A lead screw raises and lowers the torches of a cutting machine. This part carries the screw's thrust bearings and the upper ends of two guide columns. Distances are from the front face of the lifter's back plate and from the centreline.
- Screw: 16 mm, 30 mm out, hanging from two ball bearings 6001 (12 × 28 × 8 mm) set one on the other.
- Bearing cap: 46 mm square, on top, with M4 screws at 32 × 32 mm.
- Thrust: up to 1,000 N either way when the lift stalls.
- Columns: 16 mm, at ±42, 40 mm out, to be held fast.
- Back plate: one row of M5 screws at ±58.
- Sensor leads pass down at ±44, 9 mm out.
- Sheet cover: inside 136 mm wide, 116.5 mm deep, front corners cut off by 35 mm.
- Make 200 a year.

The screw pulls down when the lift runs against its upper stop and pushes up at the lower one, so the bearings need a shoulder on both sides. Below, the seat ends on a lip with a 25 mm hole. The outer ring rests on π/4 × (28² − 25²) = 125 mm², so 1,000 N gives 8 MPa, while the inner ring and the 16 mm screw stay clear. Above, the cap closes the seat, and its four M4 threads take 250 N each.

The two bearings need 16 mm of depth and the lip has 8 mm, which makes the plate 24 mm thick.

It is milled from 6061-T6. Bearing seat and column bores are cut in one set-up, because a screw out of line with the columns would bind. M6 set screws from the sides clamp the columns.

The outline, 134 × 115 mm with 35 mm off the front corners, clears the cover. Two 9 mm holes near the back edge pass the leads.

The model, in build123d:

```python
"""Lifter head.

The lifter's centreline is x = 0 and the front face of its back plate is y = -332; distances out from it run along -Y.
Z is the height above the floor, so the plate lies between z = 1087 and 1111.
"""

import math
from build123d import *

UP = (0, 0, 1)
DOWN = (0, 0, -1)
RIGHT = (1, 0, 0)
FRONT = (0, -1, 0)
BACK = (0, 1, 0)
CUT = Mode.SUBTRACT
BOTH = (-1, 1)
PITCH = {3: 0.5, 4: 0.7, 5: 0.8, 6: 1, 8: 1.25, 10: 1.5, 12: 1.75, 16: 2}
LEAD_IN = 0.5
B6001 = (12, 28, 8, 17.1)
PLATE_FRONT = -320
LIFTER_HALF = 68
LIFTER_BACK = -332
LIFTER_FRONT = -450
LIFTER_CHAMFER = 35
FOOT_Z = (767, 787)
HEAD_Z, SEAT_Z = (1087, 1111), (1160, 1170)
BEARING_Z = HEAD_Z[1] - 2 * B6001[2]
BEARING_LIP = 25
BEARING_CAP_HOLES = [(a * 16, b * 16) for a in BOTH for b in BOTH]
SHELF_HOLES = [(s * 58, PLATE_FRONT, sum(z) / 2) for z in (FOOT_Z, HEAD_Z, SEAT_Z) for s in BOTH]
COLUMN_D = 16
COLUMNS = [(s * 42, -372) for s in BOTH]
SCREW_Y = -362
LIFT_SENSORS = [(s * 44, LIFTER_BACK, z) for s, z in zip(BOTH, (807, 1067))]
LEAD_HOLES, LEAD_HOLE_D = [(x, y - 9) for x, y, _ in LIFT_SENSORS], 9


def at(point, way=UP):
    """A place whose Z axis points the given way; its X axis stays the machine's X where it can."""
    return Location(Plane(point, x_dir=BACK if way[0] else RIGHT, z_dir=way))


def level(places, z):
    return [(p[0], p[1], z) for p in places]


def shifted(places, by):
    return [tuple(a + b for a, b in zip(place, by)) for place in places]


def outline(corners, plane=Plane.XY):
    """A sketch through corners (u, v), or (u, v, radius) where they are rounded."""
    with BuildSketch(plane) as sketch:
        Polygon(*[c[:2] for c in corners], align=None)
        for u, v, radius in (c for c in corners if len(c) == 3):
            fillet(sketch.vertices().sort_by_distance((u, v, 0))[0], radius)
    return sketch.sketch


def prism(axis, span, corners, mode=Mode.ADD):
    """Extrudes an outline over a span of X (corners y, z), Y (x, z) or Z (x, y)."""
    plane, way = {"X": (Plane.YZ.offset(span[0]), RIGHT), "Y": (Plane.XZ.offset(-span[0]), BACK), "Z": (Plane.XY.offset(span[0]), UP)}[axis]
    extrude(outline(corners, plane), span[1] - span[0], dir=way, mode=mode)


def mirrored(half):
    """Completes an outline that is symmetric about u = 0."""
    return half + [(-c[0], *c[1:]) for c in reversed(half)]


def rods(d, starts, way, length, mode=Mode.ADD):
    with Locations(*[at(start, way) for start in starts]):
        Cylinder(d / 2, length, align=(Align.CENTER, Align.CENTER, Align.MIN), mode=mode)


def drill(d, starts, way, depth):
    rods(d, starts, way, depth, CUT)


def tap_drill(size, pitch=None):
    return math.floor(10 * (size - (pitch or PITCH[size])) + 0.55) / 10


def tapped(size, starts, way, depth, pitch=None):
    """A blind thread; its core hole runs three pitches further."""
    drill(tap_drill(size, pitch), starts, way, depth + 3 * (pitch or PITCH[size]))
    drill(size, starts, way, depth)


def bore(d, starts, way, depth):
    """A seat with a lead-in at its mouth."""
    drill(d, starts, way, depth)
    with Locations(*[at(start, way) for start in starts]):
        Cone(d / 2 + LEAD_IN, d / 2 - LEAD_IN, 2 * LEAD_IN, align=(Align.CENTER, Align.CENTER, Align.MIN), mode=CUT)


def lifter_shelf(zs):
    """A plate across the lifter, screwed to its back."""
    half, front = LIFTER_HALF - 1, LIFTER_FRONT + 3
    prism("Z", zs, mirrored([(half - LIFTER_CHAMFER, front), (half, front + LIFTER_CHAMFER), (half, LIFTER_BACK)]))
    tapped(5, [(x, LIFTER_BACK, z) for x, _, z in SHELF_HOLES if zs[0] < z < zs[1]], FRONT, 16)


def column_seats(zs):
    drill(COLUMN_D, level(COLUMNS, zs[0]), UP, zs[1] - zs[0])
    for s, (x, y) in zip(BOTH, COLUMNS):
        drill(6, [(x, y, sum(zs) / 2)], (s, 0, 0), 30)


with BuildPart() as head:
    lifter_shelf(HEAD_Z)
    column_seats(HEAD_Z)
    drill(LEAD_HOLE_D, level(LEAD_HOLES, HEAD_Z[0]), UP, HEAD_Z[1] - HEAD_Z[0])
    drill(BEARING_LIP, [(0, SCREW_Y, HEAD_Z[0])], UP, BEARING_Z - HEAD_Z[0])
    bore(B6001[1], [(0, SCREW_Y, HEAD_Z[1])], DOWN, HEAD_Z[1] - BEARING_Z)  # housing seat 6001, H7
    tapped(4, level(shifted(BEARING_CAP_HOLES, (0, SCREW_Y)), HEAD_Z[1]), DOWN, 10)

result = head.part
```
